- One of four that carry a drone's autopilot, 40 g in all, and keep rotor vibration of 75 to 117 Hz from its motion sensors.
- Sits between two parallel plates, each 1.5 mm thick with a 6 mm hole, whose facing sides are 6.4 mm apart.
- Must hold itself in both plates without glue or screws, and be pushed in by pupils.
- Under the lower plate there are only 3 mm before the frame.
- Natural frequency of the mount: no more than about half the lowest rotor frequency, upright and sideways.
- Outdoor use, hot and cold days; 8,000 a year.

Half of 75 Hz is 37 Hz. With 40 g that allows 0.04 x (2π x 37)² = 2.2 N/mm in all, or 0.55 N/mm for each damper. Solid rubber of this size would be too stiff, so I make a hollow ball in silicone of 20 Shore A, which changes little between hot and cold.

The ball is 10.5 mm across with a 0.6 mm wall at its belly. The plates bear on a 7.4 mm shoulder, well inside the belly, so the skin bends instead of being squeezed. I estimate 37 Hz upright and 21 Hz sideways, to be tested.

At each end a 6 mm neck fills the plate's hole, and a 9 mm cap, 1.8 mm high, holds behind it. A 4 mm bore runs right through. It softens the caps for fitting, and lets the moulding stretch off the pin that forms the 9.3 mm hollow.

CAD program (CadQuery, mm):

```python
"""Damper. A hollow ball with a neck and a cap at each end; z from its middle. The plates bear well inside its belly, so that the skin bends."""

import cadquery as cq

DAMPER_D = 10.5
DAMPER_H = 6.4
DAMPER_NECK = 6
DAMPER_BORE = 4
DAMPER_CAP_D = 9
DAMPER_CAP_H = 1.8
DAMPER_WALL = 0.6
DAMPER_SEAT_D = 7.4
MOUNT_T = 1.5


def damper_room():
    """The bore, and the hollow that leaves the ball a thin skin."""
    bore, top, end = DAMPER_BORE / 2, DAMPER_H / 2 - DAMPER_WALL + 0.1, DAMPER_H / 2 + MOUNT_T + DAMPER_CAP_H
    belly, knee = DAMPER_D / 2 - DAMPER_WALL, (DAMPER_SEAT_D - DAMPER_WALL) / 2
    return (
        cq.Workplane("XZ")
        .moveTo(0, -end)
        .lineTo(bore, -end)
        .lineTo(bore, -top - 0.3)
        .lineTo(knee, -top)
        .threePointArc((belly, 0), (knee, top))
        .lineTo(bore, top + 0.3)
        .lineTo(bore, end)
        .lineTo(0, end)
        .close()
        .revolve(360, (0, 0), (0, 1))
    )


top, neck, cap, shoulder = DAMPER_H / 2, DAMPER_NECK / 2, DAMPER_CAP_D / 2, DAMPER_SEAT_D / 2
seat = top + MOUNT_T
end = seat + DAMPER_CAP_H
rim = 1

result = (
    cq.Workplane("XZ")
    .moveTo(0, -end)
    .lineTo(cap - rim, -end)
    .tangentArcPoint((cap, -end + rim), relative=False)
    .lineTo(cap, -seat)
    .lineTo(neck, -seat)
    .lineTo(neck, -top)
    .lineTo(shoulder, -top)
    .threePointArc((DAMPER_D / 2, 0), (shoulder, top))
    .lineTo(neck, top)
    .lineTo(neck, seat)
    .lineTo(cap, seat)
    .lineTo(cap, end - rim)
    .tangentArcPoint((cap - rim, end), relative=False)
    .lineTo(0, end)
    .close()
    .revolve(360, (0, 0), (0, 1))
    .cut(damper_room())
)
```
